Two parallel members form the back of a drone's camera stabiliser. The drone's weight comes down on their middle, and the legs and the camera hang from their ends.

Along each member, from the pan axis:
- A split clamp with a 15 mm bore grips it from -11 to +11 mm.
- Each end enters a socket of 15.2 mm bore, 16 mm deep, and is bonded there. The sockets' floors are at -90 and +153 mm.
- A 4 g landing bends each member with about 25 N m between the clamp and the socket at +153.
- The clamp must be able to slide along for balance.
- It flies, so mass counts. Damp sea air; 400 a year.

Clamp and sockets ask for a plain round member of 15 mm, and sliding balance forbids flats or holes under the clamp. A drawn tube is all it needs, sawn to 243 mm so that it reaches both socket floors.

That leaves wall and material. With a 1 mm wall the section modulus is 144 mm³, so 25 N m gives about 175 MPa. 7075-T6 yields at more than twice that, which leaves room for a worse landing. Half a millimetre would raise the stress to about 310 MPa and make the tube easier to crush in the clamp, all to save some 14 g.

Each tube weighs about 30 g. It is anodised against the sea air, and the 0.1 mm gap round it in the sockets is for the adhesive.

CAD program (CadQuery, mm):

```python
"""Spine tube. It lies along +X from its end at -90 mm, so the brief's pan axis is at x = 90."""

import cadquery as cq

TUBE_WALL = 1
DRIVE_L = 37
ROD_D = 15
TUBE_OFF = 12
TEE_FLOOR = 10
CROSS_Y = -100
TILT_Y, BAR_Y = -25, 127
DROP_Y = TILT_Y + BAR_Y + 2 * TUBE_OFF + DRIVE_L

d, length = ROD_D, DROP_Y - CROSS_Y - 2 * TEE_FLOOR

result = (
    cq.Workplane("YZ")
    .circle(d / 2)
    .circle(d / 2 - TUBE_WALL)
    .extrude(length)
)
```
